A stereo microscope hangs beside its column, and this beam joins the two. Take x = 0 at the microscope's axis, y = 0 at the beam's front face, positive rearward, and z = 0 at the bottom of the microscope carrier's back.

On the left the beam rests on a column arm with a flat top at z = 21, from x = -139 to -93. It has M6 threads at x = -129 and -103, y = 9 and 27.

The carrier's back bears on the front face from x = -40 to 40, z = 0 to 51. It has M5 threads at x = ±28, z = 8 and 43. A steel key, 80 long, 18 high and 13 deep, sits 4 mm deep in the carrier at z = 17 to 35. An M4 screw from the front holds it at x = 0, z = 26.

Microscope and carrier weigh 35 N, 56 mm in front of the face. The image must not shake. Twenty a year.

Strength hardly matters with 35 N; the joints must not creep or tilt. The beam is a sawn bar of 6061 aluminium, 36 x 51 mm and 179 mm long, milled where it mates. Its height matches the carrier's back, so all four M5 screws pull on full faces. Over the 93 mm from seat to microscope it sags 35 x 93³ / (3 x 69,000 x 398,000) = 0.0003 mm. The weight hangs 56 + 18 = 74 mm in front of the beam's middle and also twists it, by 35 x 74 x 93 / (26,000 x 448,000) = 0.00002 rad, which lowers the microscope by another 0.0015 mm. What could shake the image is a hand on the microscope's knobs: its 10 N or so move the microscope by 10 / 35 x 0.0018 = 0.0005 mm, too little to see.

A step 21 mm high lets the left end sit on the column arm. There 30 mm of height remains, stressed at 35 x 93 / 5,400 = 0.6 MPa.

The key carries the weight, so the screws only clamp. Its keyway is 9 mm deep and runs out at the right end. The closed end, at x = -47, has 6.5 mm corner radii that lie beyond the square key.

M6 heads are sunk 12 mm from above and M5 heads 14 mm from behind. An M4 thread in the keyway's floor holds the key. The beam is painted, but the seat on the column arm, the face under the carrier, the keyway, the thread and the floors under the screw heads are masked and stay bare: paint in a clamped joint creeps, and in the keyway it would keep the key out.

The model, in build123d:

```python
"""Cross beam."""

from build123d import *

UP = Rot(0, 0, 0)
FRONT = Rot(90, 0, 0)
BACK = Rot(-90, 0, 0)
PITCH = {2: 0.4, 2.5: 0.45, 3: 0.5, 4: 0.7, 5: 0.8, 6: 1}  # ISO 261
CLEARANCE = {2: 2.4, 2.5: 2.9, 3: 3.4, 4: 4.5, 5: 5.5, 6: 6.6}  # ISO 273
COUNTERBORE = {2.5: 5.2, 3: 6.2, 4: 7.8, 5: 9.5, 6: 11}
BENCH = 197  # the top of the user's bench, over the whole product's lowest point
BASE_TOP = BENCH + 18
COLUMN_X = -116
COLUMN_W = 46
COLUMN_H = 217
BEAM_H = 50
BEAM_Z = BASE_TOP + COLUMN_H
CROSS_Y, CROSS_Z = (56, 92), (BENCH + 264, BENCH + 315)
CROSS_SCREWS = [(x, y) for x in (-13, 13) for y in (65, 83)]
CARRIER_W = 80
CARRIER_SCREWS = [(x, z) for x in (-28, 28) for z in (8, 43)]
KEY_Y, KEY_Z = (-4, 9), (17, 35)


def on(way, points):
    """Places on a face that looks that way."""
    return [Pos(*p) * way for p in points]


def panel(x, y, radius=0, mode=Mode.ADD):
    """A rectangle between two x and two y."""
    with Locations((sum(x) / 2, sum(y) / 2)):
        w, h = abs(x[1] - x[0]), abs(y[1] - y[0])
        RectangleRounded(w, h, radius, mode=mode) if radius else Rectangle(w, h, mode=mode)


def about(width):
    return (-width / 2, width / 2)


def block(x, y, z, mode=Mode.ADD):
    with Locations((sum(x) / 2, sum(y) / 2, sum(z) / 2)):
        Box(abs(x[1] - x[0]), abs(y[1] - y[0]), abs(z[1] - z[0]), mode=mode)


def drill(places, d, depth, lead=0):
    """Holes under the places, with a 90 degree lead-in."""
    with Locations(*places):
        Cylinder(d / 2, depth, align=(Align.CENTER, Align.CENTER, Align.MAX), mode=Mode.SUBTRACT)
        if lead:
            Cone(d / 2, d / 2 + lead, lead, align=(Align.CENTER, Align.CENTER, Align.MAX), mode=Mode.SUBTRACT)


def tap(places, m, depth, through=False, pitch=None):
    """Metric threads; a blind one is drilled three pitches deeper."""
    drill(places, m, depth)
    if not through:
        pitch = pitch or PITCH[m]
        drill(places, m - pitch, depth + 3 * pitch)


def counterbore(places, m, depth, head):
    drill(places, CLEARANCE[m], depth)
    drill(places, COUNTERBORE[m], head)


(left, right), depth, height = [COLUMN_X + x for x in about(COLUMN_W)], CROSS_Y[1] - CROSS_Y[0], CROSS_Z[1] - CROSS_Z[0]
seat = BEAM_Z + BEAM_H - CROSS_Z[0]
with BuildPart() as p:
    block((left, CARRIER_W / 2), (0, depth), (0, height))
    block((left, right), (0, depth), (0, seat), Mode.SUBTRACT)
    with BuildSketch(Plane.XZ):
        panel((-CARRIER_W / 2 - 7, CARRIER_W), KEY_Z, 6.5)
    extrude(amount=-KEY_Y[1], mode=Mode.SUBTRACT)
    counterbore(on(UP, [(COLUMN_X + x, y - CROSS_Y[0], height) for x, y in CROSS_SCREWS]), 6, height, 12)
    counterbore(on(BACK, [(x, depth, z) for x, z in CARRIER_SCREWS]), 5, depth, 14)
    tap(on(FRONT, [(0, KEY_Y[1], sum(KEY_Z) / 2)]), 4, 10)

result = p.part
```
